Chips and fingers have to be kept out of the mechanism in the middle of a three-jaw gripper, where a cam rises to 0.5 mm below the seat of this lid. The seat is a round recess, 31 across and 2 deep, with three M2.5 threads on a 21 mm circle, and midway between them the jaws' necks pass through, 8 wide, their inner ends 10 mm from the axis when closed and moving only outward from there, by 4 mm. Workpieces rest just above, so nothing may stand proud of the recess. It carries no load beyond knocks, and the yearly need is 2,000.

A flat lid with three notches is a laser-cut blank. I take 304 stainless, which stands bare among coolant and hands.

The thickness comes from the screws. A countersunk M2.5 head is 1.5 high and must lie flush, so a sheet of 1 mm could not hold it. At 2 mm the sheet fills the recess exactly and leaves 0.7 of straight hole under the countersink. The countersinks, and three shallow channels for the fingers' lips, are cut on a mill after the laser.

The disc is 30.7 across, which drops into the recess with 0.15 all round. Each notch is 8.6 wide and ends 9.3 from the axis. A closed jaw therefore has 0.3 at each flank and 0.7 at its end, and never touches. An open jaw stands 4 further out and leaves 4.7 by 8.6 of its notch open above the cam, where chips would fall in and a fingertip could be nipped as the jaw closes. No lid can close that gap, because the neck needs it. I therefore ask the designer of the gripping fingers for a lip on each, 10 wide and 0.8 thick, which hangs in front of the jaw's end with its underside 4 below the jaw's top, and reaches 5.5 inward. With the jaw open it laps over the notch by 0.8 at the end and 0.7 at each flank. A finger without this lip leaves the gap open.

On a flat lid, with 0.2 under it to slide, the lip would stand 1 proud, where the workpieces rest. So the lid's top has three channels, 10.6 wide and 1.2 deep, in which the lips run 0.2 above the floor and 0.2 below the rim. The channels meet in the middle: there is no end wall for a lip to nip a fingertip against, and closed lips stay 2.8 apart. Over the cam 0.8 of sheet remains. Taken as a plate that rests on a circle 18.6 across, it bends by about 0.05 under a thumb's 100 N, well short of the cam. Between a countersink and the disc's rim 2.35 mm of sheet remains, and between a countersink and the nearest channel 1.3.

CAD program (build123d, mm):

```python
"""Cover."""

import math
from build123d import *

JAW_ANGLES = (90, 210, 330)
MOUNT_ANGLES = tuple((a + 60) % 360 for a in JAW_ANGLES)  # the cover's screws lie midway between the jaws
COVER_SEAT_D, COVER_T = 31, 2
COVER_D = COVER_SEAT_D - 0.3
NOTCH_END, NOTCH_W, NOTCH_R = 9.3, 8.6, 0.3  # the notches for the jaws; their ends from the axis
CHANNEL_W, CHANNEL_DEPTH = 10.6, 1.2  # for the fingers' lips, 10 wide and 0.8 thick, which cover the notches
SCREW_PCD = 21
SCREW_D = 2.5
SCREW_HEAD_H = 1.5
SCREW_HOLE_D, SCREW_SINK_D = 2.9, 5
SCREW_SINK_DROP = SCREW_HEAD_H - (SCREW_SINK_D - SCREW_D) / 2  # the cone begins so far down, and the head lies flush
UP = (Align.CENTER, Align.CENTER, Align.MIN)
OUTWARD = (Align.MIN, Align.CENTER)


def polar(radius, angle):
    return radius * math.cos(math.radians(angle)), radius * math.sin(math.radians(angle))


def turned(angles):
    return [Rot(0, 0, a) for a in angles]


with BuildPart() as cover:
    with BuildSketch() as blank:
        with Locations(Rot(0, 0, JAW_ANGLES[0])):
            Circle(COVER_D / 2)
        with Locations(*turned(JAW_ANGLES)):
            with Locations((NOTCH_END, 0)):
                Rectangle(COVER_D / 2, NOTCH_W, align=OUTWARD, mode=Mode.SUBTRACT)
        fillet(blank.vertices(), NOTCH_R)
    extrude(amount=COVER_T)
    # channels for the fingers' lips: they meet in the middle and run out at the rim
    with BuildSketch(Plane.XY.offset(COVER_T)):
        with Locations(*turned(JAW_ANGLES)):
            Rectangle(COVER_D, CHANNEL_W, align=OUTWARD)
    extrude(amount=-CHANNEL_DEPTH, mode=Mode.SUBTRACT)
    with Locations(*[(*polar(SCREW_PCD / 2, a), COVER_T - SCREW_SINK_DROP) for a in MOUNT_ANGLES]):
        Cylinder(SCREW_SINK_D / 2, SCREW_SINK_DROP, align=UP, mode=Mode.SUBTRACT)
        CounterSinkHole(SCREW_HOLE_D / 2, SCREW_SINK_D / 2, counter_sink_angle=90)

result = cover.part
```
